A 570 g quadcopter lands on four of these, one near the tip of each arm. Please design the foot.

It stands under a flat arm 3 mm thick, below a 3.2 mm hole that is open from above. Take the hole's axis at the arm's underside as datum. The arm's end is 4 mm further out, and the foot should not show beyond it. A speed controller hangs 6.5 mm below the arm and must stay at least 10 mm off the ground. The foot may be up to 33 mm tall before the craft outgrows its case.

A hard landing puts 12 N on one foot, and it can come sideways at the tip. Expect grass, gravel and concrete. Pilots change feet at the field with a hex key. We use 12,000 a year.

Gravel and side knocks call for a tough material, and 12,000 a year pays for a mould, so the foot is moulded in PA6.

It is 20 mm tall, which leaves 13.5 mm under the speed controller. The top is 7 mm across and stops 0.5 mm inside the arm's end. It tapers to 6.4 mm at the tip, which gives the mould its draft, and the tip's edge is rounded to 1.2 mm.

One M3 screw from above holds it. The hole is cored 17.5 mm deep, well past the thread, so that the wall stays near 2 mm all the way down and does not sink. The core tapers from 2.5 to 2.1 mm, and the top 9 mm is then tapped M3.

With 12 N sideways at the tip, the threaded root sees 12 x 20 / 32.5 mm³ = 7 MPa, which is low for nylon.

The model, in build123d:

```python
"""Foot. Its top face lies on z = 0."""

from build123d import *

DOWN = (Align.CENTER, Align.CENTER, Align.MAX)
FOOT_H = 20
FOOT_D, FOOT_TIP_D, FOOT_THREAD, FOOT_CORE = 7, 6.4, 9, 17.5
tapped = True

with BuildPart() as foot:
    Cone(FOOT_TIP_D / 2, FOOT_D / 2, FOOT_H, align=DOWN)
    fillet(foot.edges().sort_by(Axis.Z)[0], 1.2)
    Cone(2.1 / 2, 2.5 / 2, FOOT_CORE, align=DOWN, mode=Mode.SUBTRACT)
    if tapped:
        Hole(2.5 / 2, FOOT_THREAD + 2)
        Hole(3 / 2, FOOT_THREAD)

result = foot.part
```
